- Job: top of the left side wall of a stone router. It carries the rail on which the bridge runs.
- Datum: front end, wall top, wall centre plane.
- Stands on steel supports 190 mm wide, 230 mm below the wall top, at 100–330, 1,055–1,155 and 1,880–2,110 mm from the front.
- End plates close it at 0 and 2,730 mm.
- A rail seat 130 mm wide is welded on top, 2 mm outward of centre.
- Trim strips: M5 screws 82 mm toward the tank and 79 mm outward, seven at 440 mm pitch, the first at 45 mm.
- Cable tray on the outer face: M5 at 580, 900, 1,220 and 1,540 mm, 206 mm down.
- An 8 mm gate bolt enters the tank face 85 mm from the front, 153 mm down. The gate's seal pushes it forward.
- The tank wall stands 98 mm from centre.
- Load: up to 2.7 kN, as far as 450 mm behind the rear support.
- Splashed with water. 60 a year.

The wall must not dip as the bridge runs out past the rear leg. I use 190 x 230 x 8 mm rectangular tube in S235. It matches the supports' width, fills the height above them and stays 3 mm clear of the tank. With all 2.7 kN at 450 mm, and the tube held stiffly by the support, FL³/3EI is 2,700 x 450³ / (3 x 210,000 x 50.5 million) = 0.008 mm. So short an overhang also gives in shear: FL/GA, with the two side walls as A, is 2,700 x 450 / (81,000 x 3,424) = 0.004 mm. That makes 0.012 mm, so no inner ribs are needed.

The tube is sawn to 2,730 mm. A 6 mm hole is drilled where the gate bolt will enter, because the end plates close the tube, and air heated in welding and stress relief must get out. Then the tube is welded in. Its holes are drilled through a jig only after welding, because the heat would shift them; the 6 mm hole is opened to its full size in the same jig. The 8 mm wall gives M5 threads enough depth without nuts, which nobody could reach inside.

The gate bolt's hole is 10.5 mm, so the bolt enters easily. Its centre lies 1.15 mm behind the bolt's, so the bolt bears on the front of the hole as the seal pushes. Paint goes on with the whole frame.

The model, in build123d:

```python
"""Left top beam. Its origin is in the middle of its upper face, 1,365 mm behind the front end; x points to the tank, y to the rear."""

from build123d import *

RIGHT = (1, 0, 0)
FRONT = (0, -1, 0)
DOWN = (0, 0, -1)


def row(count, pitch, middle=0):
    return [middle + (k - (count - 1) / 2) * pitch for k in range(count)]


def grid(xs, ys, zs):
    """Every combination of the coordinates, each a number or a list."""
    xs, ys, zs = (v if isinstance(v, (list, tuple)) else [v] for v in (xs, ys, zs))
    return [(x, y, z) for x in xs for y in ys for z in zs]


WALL_X, WALL_W, WALL_TOP = 685, 190, 815
WALL_IN, WALL_OUT = WALL_X - WALL_W / 2, WALL_X + WALL_W / 2
TUBE_H, TUBE_R = 230, 10
TUBE_T = 8
WALL_L, WALL_Y = 2730, 1265
STRIP_SCREW_X, STRIP_SCREW_YS = 16, row(7, 440)
TANK_T = 2
TANK_GAP = 3
TANK_X = WALL_IN - TANK_GAP
SEAL_GAP = 3
GATE_Y = -2 * TANK_T - SEAL_GAP
LATCH_Z = 662
BOLT_D = 8
BOLT_RISE = 8
BOLT_HOLE_D = 10.5
GUIDE_H = 40
DECK_T = 20
SEAT_T = 15
SEAT_TOP = WALL_TOP + SEAT_T
DECK_TOP = SEAT_TOP + GUIDE_H + DECK_T
BEAM_H = 320
RISER_H = 50
BEAM_Z = DECK_TOP + RISER_H + BEAM_H / 2
X_SEAT_T = 10
TOP_SEAT_Z = BEAM_Z + BEAM_H / 2 + X_SEAT_T
HEAD_Z = 940
SHELF_TOP = TOP_SEAT_Z + GUIDE_H + DECK_T - HEAD_Z
CHAIN_H = 36
CHAIN_PAD = 25
CHAIN_R = 125
TRAY_T = 2
TRAY_SCREW_Z = 52
Y_TRAY_YS = (430, 1490)
Y_CHAIN_Z, X_CHAIN_Z = (top - DECK_T - CHAIN_PAD - CHAIN_H / 2 - 2 * CHAIN_R for top in (DECK_TOP, HEAD_Z + SHELF_TOP))


def boss(points, way, d, length, mode=Mode.ADD):
    with Locations(*[Plane(p, z_dir=way) for p in points]):
        Cylinder(d / 2, length, align=(Align.CENTER, Align.CENTER, Align.MIN), mode=mode)


def drill(points, way, d, depth):
    boss(points, way, d, depth, Mode.SUBTRACT)


def tube_section(plane, w, h, wall, radius):
    with BuildSketch(plane) as sketch:
        RectangleRounded(w, h, radius)
        RectangleRounded(w - 2 * wall, h - 2 * wall, radius - wall, mode=Mode.SUBTRACT)
    return sketch.sketch


def tray_holes(ends):
    return row(4, (ends[1] - ends[0] - 100) / 3, sum(ends) / 2)


side = -1

with BuildPart() as beam:
    extrude(tube_section(Plane((0, 0, -TUBE_H / 2), RIGHT, FRONT), WALL_W, TUBE_H, TUBE_T, TUBE_R), WALL_L / 2, both=True)
    drill(grid([side * (x - WALL_X) for x in (TANK_X + STRIP_SCREW_X, WALL_OUT - STRIP_SCREW_X)], STRIP_SCREW_YS, 0), DOWN, 5, TUBE_T)
    bolt_y = GATE_Y - BOLT_RISE + (BOLT_HOLE_D - BOLT_D) / 2 - 0.1  # the gate's bolt bears on the front of its hole
    drill([(-side * WALL_W / 2, bolt_y - WALL_Y, LATCH_Z - WALL_TOP)], (side, 0, 0), BOLT_HOLE_D, TUBE_T)
    if side < 0:
        z = Y_CHAIN_Z - CHAIN_H / 2 - TRAY_T + TRAY_SCREW_Z - WALL_TOP
        drill(grid(-WALL_W / 2, [y - WALL_Y for y in tray_holes(Y_TRAY_YS)], z), RIGHT, 5, TUBE_T)

result = beam.part
```
